The outer arm of a balancing manipulator hangs from its elbow by a bolted joint, and this is the arm's half of it.

Zero is the joint face, with the elbow above. A spindle head of 120 mm diameter bears on that face, and its pilot, 49.8 mm in diameter, reaches 5 mm down. The hub round it has eight 13.5 mm holes for M12 on a 190 mm circle, the first 22.5 degrees from the arm's direction. The bolts come from above.

The arm is a box tube, 60 mm wide and 100 mm high, fixed against your lower face. It starts 60 mm behind the axis, has a 4 mm end cap there, and runs forward past the flange.

The joint carries 2.8 kN hanging and 2.3 kN m of bending. Number: 120 a year.

The 2.3 kN m puts about 6 kN on the most loaded M12 bolt, so a plain disc will do. I use S355, which welds well to the arm, start from 20 mm plate and face it to 18 mm so that the spindle's head sits flat.

A 50 mm bore takes the pilot and has a lead-in at each end. The outside is 226 mm, which leaves 18 mm from each bolt's centre to the edge and so a full seat for a nut.

The arm decides how the bolts end. The two forward holes lie 36.4 mm off its centreline, only 6.4 mm outside the tube's side, where an M12 nut does not fit. Those two are tapped through the flange, with 18 mm of thread. The other six are 13.5 mm clearance holes with nuts below; the rear pair lies 24 mm behind the arm's end cap. The threads are cut after welding.

The model, in OpenSCAD:

```openscad
// Elbow flange, drawn upside down: the joint face is z = 0, and z runs down toward the arm.

$fn = 192;

CLEAR_M12 = 13.5;
FLANGE_T = 18;
SPINDLE_PILOT = 50;
ELBOW_FLANGE_D = 226;
ELBOW_PCD = 190;
ELBOW_BOLTS = 8;
ARM_TUBE = [60, 100, 6];
TAPPED_D = 12;
LEAD_IN = 1;
eps = 0.01;

function polar(r, angle) = [r * cos(angle), r * sin(angle)];

function circle_of(diameter, count, first = 0) =
    [for (k = [0 : count - 1]) polar(diameter / 2, first + k * 360 / count)];

function over_shoulder(p) = p[0] > 0 && abs(p[1]) < ARM_TUBE[0];

ELBOW_HOLES = circle_of(ELBOW_PCD, ELBOW_BOLTS, 180 / ELBOW_BOLTS);
ELBOW_TAPPED = [for (p = ELBOW_HOLES) if (over_shoulder(p)) p];  // over the arm's shoulders, where no nut fits
ELBOW_THROUGH = [for (p = ELBOW_HOLES) if (!over_shoulder(p)) p];

// A disc with its machined face at z = 0 and lead-ins at the bore.
module flange(outside, thickness, bore, edge) {
    rotate_extrude()
        polygon([
            [outside / 2, 0],
            [outside / 2, thickness],
            [bore / 2 + edge, thickness],
            [bore / 2, thickness - edge],
            [bore / 2, edge],
            [bore / 2 + edge, 0]
        ]);
}

module holes(places, diameter) {
    for (p = places)
        translate([p[0], p[1], -eps])
            cylinder(h = FLANGE_T + 2 * eps, d = diameter);
}

difference() {
    flange(ELBOW_FLANGE_D, FLANGE_T, SPINDLE_PILOT, LEAD_IN);
    holes(ELBOW_THROUGH, CLEAR_M12);
    holes(ELBOW_TAPPED, TAPPED_D);
}
```
